Each side of a robot's head has a round ear with a groove in it. A coloured ring goes into the groove as trim and hides a joint. A robot has two ears and we build five robots a year, so ten rings.

- The groove's floor is flat. Its walls are at radii 28.7 and 41.3 mm from the ear's axis.
- The ear is domed: the groove is about 4.4 mm deep at its inner wall and 1.4 mm at its outer one.
- Over the upper front quarter of the groove, the head's brow runs across the ear. It rises up to 5.5 mm above the groove's floor, at both walls.
- The joint between face and skull runs round the rear half of the floor, from radius 39 to 39.3 mm. The ring is glued to the face, inside that radius, and must cover the joint. The skull is taken off for service and leaves the ring in place.
- The ring should stand out from the ear by 1 to 3 mm.

There is no load, and the head stays indoors.

To hide the joint at 39 mm, the ring spans radii 29 to 41. That covers the gap by almost 2 mm and leaves 0.3 to each wall of the groove, for paint and for the skull to come away.

The ear is domed, so a flat-topped ring would stand out unevenly. The top therefore slopes from 6.5 mm high at the bore to 4 mm at the rim. It stands about 2 mm proud of the dome.

Beside the brow it misses the 1 mm: the brow is up to 5.5 mm high, the rounded ring about 6 mm near its bore and 4.3 mm near its rim. So it stands out by only 0.5 mm inside and lies up to 1.2 mm too deep outside. A higher ring would stand out too far elsewhere. So the head's designer is asked to cut the brow down to the ear's dome, out to 46 mm from the ear's axis, before the head is printed. The ring is drawn for that cut: the groove's walls are then 4.4 and 1.4 mm high there too, and the ring stands out by about 1.6 mm inside and 2.9 mm outside.

Both upper edges are rounded at 2 mm. The underside is flat, to sit on the groove's floor, and the area inside the joint is wide enough for glue, so there are no screws or pegs.

Ten rings a year are too few for a mould. The ring is printed solid in PA12, filled and painted in its own colour before it is glued in.

The model, in CadQuery:

```python
"""Ear ring."""

import cadquery as cq

EAR_RING = (29, 41)

inner, outer = EAR_RING
result = (
    cq.Workplane("XZ")
    .polyline([(inner, 0), (outer, 0), (outer, 4), (inner, 6.5)])
    .close()
    .revolve(360, (0, 0), (0, 1))
    .faces("%CONE")
    .edges("%CIRCLE")
    .fillet(2)
)
```
